Each arm of a survey drone is a carbon tube, 12 mm outside and 10 inside. A fitting at its inner end must set the arm's length and angle, so that a spare arm goes in without adjustment.

From the outer face of the inner clamp, along the arm:
- The clamp reaches 6 mm inward. Its seat is 11.95 wide and 9.05 high, with 2.3 mm corner radii, and closes when bolted.
- The tube's end stands 2 mm outward.
- Two 2 mm wires and one of 1.2 mm pass through, inside a nylon sleeve of 7 mm nominal outside diameter.
- The motor must stand upright within 1° before clamping.
- A hard landing puts 270 N across the arm at the clamp's middle; a hand may twist the arm with 1 N m.
- 480 a year; outdoors.

The fitting has to be round for the tube and flat for the clamp, so I turn it and then mill two flats. 7075 suits its thin walls, and anodising keeps it from corroding against carbon.

The inner 7.5 mm has flats 9 mm apart on an 11.9 mm diameter. They pass right through the clamp and stop it turning: 0.05 mm of play over a flat 7.8 mm wide is under 0.4°. Where the flats end, their shoulder meets the clamp's outer face and fixes the arm's radius.

A 2 mm collar then stops the tube. Beyond it, a spigot 9.9 mm across and 12 long is bonded inside, with 0.05 mm for glue all round. A twist of 1 N m shears the glue at only 0.5 MPa.

The bore is 7 mm, for the sleeve, and leaves 1 mm of wall at the flats and 1.45 at the spigot. At the spigot's root, 270 N at 5 mm gives 19 MPa. Both ends are chamfered by 0.4 mm.

The model, in build123d:

```python
"""Root ferrule. Its flats clock the arm and their shoulder, at z = 0, sets the motor's radius."""

from build123d import *

GLUE = 0.1
LEAD_IN = 0.4
ARM_D, ARM_WALL = 12, 1
FERRULE_D, FERRULE_FLATS, FERRULE_BORE = 11.9, 9, 7
FERRULE_KEY, FERRULE_COLLAR, FERRULE_SPIGOT = 7.5, 2, 12  # lengths
DOWN = (Align.CENTER, Align.CENTER, Align.MAX)

with BuildPart() as ferrule:
    with BuildSketch(Plane.XZ):
        bore, outside, spigot, end = FERRULE_BORE / 2, FERRULE_D / 2, (ARM_D - 2 * ARM_WALL - GLUE) / 2, FERRULE_COLLAR + FERRULE_SPIGOT
        Polygon((bore, -FERRULE_KEY), (outside, -FERRULE_KEY), (outside, FERRULE_COLLAR), (spigot, FERRULE_COLLAR), (spigot, end), (bore, end), align=None)
    revolve()
    ends = ferrule.edges().filter_by(GeomType.CIRCLE).group_by(Axis.Z)
    chamfer(ends[0] + ends[-1], LEAD_IN)
    with Locations((0, -FERRULE_FLATS / 2 - 1), (0, FERRULE_FLATS / 2 + 1)):
        Box(FERRULE_D, 2, FERRULE_KEY, align=DOWN, mode=Mode.SUBTRACT)

result = ferrule.part
```
